At the end of a submersible's forearm, a hydraulic motor turns the hand. One part joins motor, hand bearing and forearm. Two a year, for use in sea water.

Datum: the wrist axis and the top face of the bearing ring, z up, x toward the forearm's front.
- Bearing ring, below: flat top, M6 threads at (±38, ±26).
- Hand spindle, let into the ring: its flange, 70 mm across, turns 0.1 mm below the ring's face. A 6 mm pin, pressed across it at z −5, passes through the slot in the motor's shaft.
- Motor, above: flange 63 mm across, pilot 31.5 × 3 mm, three M6 threads on a 45 mm circle, the first on x. Its 16 mm shaft points down. The slot in the shaft, 35 mm below the flange, must lie at z −5.
- Forearm plates: inner faces at y ±38, M8 screws at x ±24, z 15.
- Front shield: inner face at x 48, M8 at y ±17, z 15.
- Loads: 56 N m of twist, and 200 N sideways at z −250.

The motor must be removable without cutting or pressing anything.

Faces are wanted on five sides at fixed distances, so I mill one solid block of 6061-T6, 96 × 76 × 30 mm. The 30 mm follow from the motor: its slot is 35 mm below the flange and has to sit 5 mm below the ring's face.

From the motor side I cut the outline, a pilot recess of 31.6 × 4 mm and an 18 mm hole for the shaft. The recess centres the motor and leaves 1 mm under its pilot. The block is then turned over for the screws. Three M6 screws hold the motor from the hand side, in counterbores 7 mm deep, so their heads lie 1 mm inside the face, clear of the spindle's turning flange. Four more go down into the ring.

The twist puts 56 / (3 × 0.0225) = 830 N on each motor screw, which the clamped faces hold by friction. The forearm plates and the shield screw into M8 threads in the block's sides, 12 and 14 mm deep.

With a closed slot in its shaft the motor would not come out without pressing: its three screws lie behind the spindle's flange, and the pressed pin ties that flange to the shaft. A sliding pin would not free it either: the ring can drop only 4 mm before it meets the hand, and the pin comes clear of the ring's recess at 8 mm. So I ask the motor's supplier for a slot that is open at the shaft's end, 6 mm wide and 10.5 mm deep. The pin stays pressed into the spindle, and the ring still carries the hand. Once the ring's four screws are out, ring, spindle and hand draw off the shaft as one and bare the motor's screws. The open slot leaves the shaft two prongs. At 56 N m the pin pushes each with 56 / 0.0099 = 5.7 kN, at most 3.5 mm from its root, which bends it with up to 620 MPa. The push also lies 5 mm off the prong's middle and twists it with 28 N m, which adds some 430 MPa of shear. Together that is √(620² + 3 × 430²) = 970 MPa, so the motor must be ordered with a hardened shaft that yields at no less than 1100 MPa.

CAD program (build123d, mm):

```python
"""Wrist block."""

import math
from build123d import *

def sin(degrees):
    return math.sin(math.radians(degrees))


def cos(degrees):
    return math.cos(math.radians(degrees))


def polar(radius, degrees, centre=(0, 0)):
    return (centre[0] + radius * cos(degrees), centre[1] + radius * sin(degrees))


def circle_of(count, radius, first=0):
    return [polar(radius, first + 360 * k / count) for k in range(count)]


def corners(x, y):
    return [(x, y), (-x, y), (-x, -y), (x, -y)]


def at(point, z, x=None):
    return Location(Plane(origin=point, z_dir=z, x_dir=x))


def on(z, points):
    """Mouths of holes, or seats of screws, on a face that looks up."""
    return [Pos(x, y, z) for x, y in points]


def under(z, points):
    """The same on a face that looks down."""
    return [Pos(x, y, z) * Rot(180, 0, 0) for x, y in points]


def within(frame, places):
    return [frame * place for place in places]


X = Vector(1, 0, 0)
Y = Vector(0, 1, 0)
SIDES = (1, -1)  # toward +y, toward -y
PITCH = {3: 0.5, 4: 0.7, 5: 0.8, 6: 1.0, 8: 1.25, 10: 1.5, 16: 1.5, 20: 1.5}  # M16 and M20 are fine, for connectors and valves
CLEAR = {3: 3.4, 4: 4.5, 5: 5.5, 6: 6.6, 8: 9, 10: 11}
PLATE_T = 10
OUTER_HALF = 48
BLOCK_HALF = 48
BLOCK_T = 30
SHIELD_T = 4
BLOCK_SIDE_SCREWS = (-24, 24)
BLOCK_FRONT_SCREWS = (-17, 17)
RING_SCREWS = corners(38, 26)
ORBIT_SCREWS = circle_of(3, 22.5)
ORBIT_PILOT = (31.6, 4)  # diameter and depth of the recess for the motor's pilot


def outline(*points):
    """A face in XY through (x, y) or (x, y, corner radius)."""
    face = Face(Wire.make_polygon([(p[0], p[1], 0) for p in points]))
    face = face if face.normal_at().Z > 0 else Face(Wire.make_polygon([(p[0], p[1], 0) for p in points[::-1]]))
    for x, y, radius in (p for p in points if len(p) == 3):
        face = face.fillet_2d(radius, [face.vertices().sort_by_distance((x, y, 0))[0]])
    return face


def both_sides(*points):
    """An outline from its right half."""
    return outline(*points, *[(-p[0], *p[1:]) for p in points[::-1] if p[0]])


def rod(diameter, place, length):
    """A round bar that runs down from a place."""
    return Solid.make_cylinder(diameter / 2, length, Plane((0, 0, -length))).moved(place)


def holes(diameter, mouths, depth):
    add([rod(diameter, mouth * Pos(0, 0, 1), depth + 1) for mouth in mouths], mode=Mode.SUBTRACT)


def tapped(size, mouths, depth):
    """Blind threads, drilled three pitches deeper."""
    holes(size, mouths, depth)
    holes(round(size - PITCH[size] + 0.01, 1), mouths, depth + 3 * PITCH[size])


FORE_HALF = OUTER_HALF - PLATE_T
SHIELD_FRONT_SCREWS = [at((BLOCK_HALF + SHIELD_T, y, BLOCK_T / 2), X) for y in BLOCK_FRONT_SCREWS]

with BuildPart() as p:
    extrude(both_sides((BLOCK_HALF, -FORE_HALF), (BLOCK_HALF, FORE_HALF)), BLOCK_T)
    holes(18, [Pos(0, 0, BLOCK_T)], BLOCK_T)
    holes(ORBIT_PILOT[0], [Pos(0, 0, BLOCK_T)], ORBIT_PILOT[1])
    holes(CLEAR[6], on(BLOCK_T, RING_SCREWS + ORBIT_SCREWS), BLOCK_T)
    holes(11, under(0, ORBIT_SCREWS), 7)
    tapped(8, [at((x, side * FORE_HALF, BLOCK_T / 2), side * Y) for x in BLOCK_SIDE_SCREWS for side in SIDES], 12)
    tapped(8, within(Pos(-SHIELD_T, 0, 0), SHIELD_FRONT_SCREWS), 14)

result = p.part
```
